In a folding chair, this bar keeps a side frame upright while the seat's scissor legs close. One end turns on the upright and the other on a leg, both 24 mm tubes lying in one plane. The two 6 mm rivets are 196 mm apart.

A nylon washer, 12 across and 1.6 thick, sits between the bar and each tube; with end play, the gap is 1.85. As the chair folds, the bar swings until it lies along both tubes, so nothing may stand out toward them past its pivot faces.

It carries about 510 N of thrust when someone leans back, and gets rained on. Hands come near it. Each chair uses four: 200,000 a year.

Thrust makes this a buckling question. A flat strip of 24 x 3 aluminium buckles at about 960 N over 196 mm, less than twice the load. A 16 x 1.5 tube of 6061 stands about 5 kN even with the thrust 6.5 off its axis, and is cheap, so I use tube and press only its ends flat.

Pressing makes each end 3 thick and 24 wide, a broad seat for the 12 mm washer. The flats are flush with one side of the tube. Centred flats would leave the round part 6.5 proud toward the frames, where the gap is only 1.85.

Each flat is 22 long, with a 6.2 hole pierced 10 from the end. The ends stay square, with their corners tumbled for the hands. The pressed ends close the tube, so two 3 mm holes on one side let out the anodising bath and rain.

The part in CadQuery (millimetres):

```python
"""Link. A tube whose ends are pressed flat to one side, the face z = 0."""

from math import pi
import cadquery as cq

LINK_PITCH = 196
LINK_D = 16
LINK_WALL = 1.5
LINK_END = 10  # hole to end
LINK_FLAT = 22  # the tube press can't crop the flats round: their corners are only tumbled
DRAIN_D, DRAIN_X = 3, 45  # for the anodising bath and rain, in the +Y side, which faces down in the open chair
LINK_TAPER = 1.2 * LINK_D
CREASE = 0.05  # where the pressed walls meet
FLAT_T = 2 * LINK_WALL
FLAT_W = pi * (LINK_D - LINK_WALL) / 2 + LINK_WALL
HOLE_D = 6.2

tip = LINK_PITCH / 2 + LINK_END
root = tip - LINK_FLAT


def taper(inset):
    across = LINK_D - 2 * inset
    pressed = (
        cq.Sketch()
        .rect(FLAT_W - 2 * inset, FLAT_T - 2 * inset)
        .vertices()
        .fillet(CREASE / 2)
        .reset()
    )
    full = (
        cq.Sketch()
        .rect(across, across)
        .vertices()
        .fillet((across - CREASE) / 2)
        .reset()
    )
    return (
        cq.Workplane("YZ", origin=(root, 0, 0))
        .placeSketch(
            pressed.moved(cq.Location(cq.Vector(0, FLAT_T / 2, 0))),
            full.moved(cq.Location(cq.Vector(0, LINK_D / 2, -LINK_TAPER))),
        )
        .loft(ruled=True)
    )


tube = (
    cq.Workplane("YZ", origin=(0, 0, LINK_D / 2))
    .circle(LINK_D / 2)
    .circle(LINK_D / 2 - LINK_WALL)
    .extrude(root - LINK_TAPER)
)
flat = (
    cq.Workplane("XY")
    .moveTo(root + LINK_FLAT / 2, 0)
    .rect(LINK_FLAT, FLAT_W)
    .moveTo(LINK_PITCH / 2, 0)
    .circle(HOLE_D / 2)
    .extrude(FLAT_T)
)
drain = (
    cq.Workplane("XZ", origin=(DRAIN_X, 0, LINK_D / 2))
    .circle(DRAIN_D / 2)
    .extrude(-LINK_D)
)

link = (
    taper(0)
    .cut(taper(LINK_WALL - CREASE))
    .union(tube)
    .union(flat)
    .cut(drain)
    .mirror("YZ", union=True)
)

result = link
```
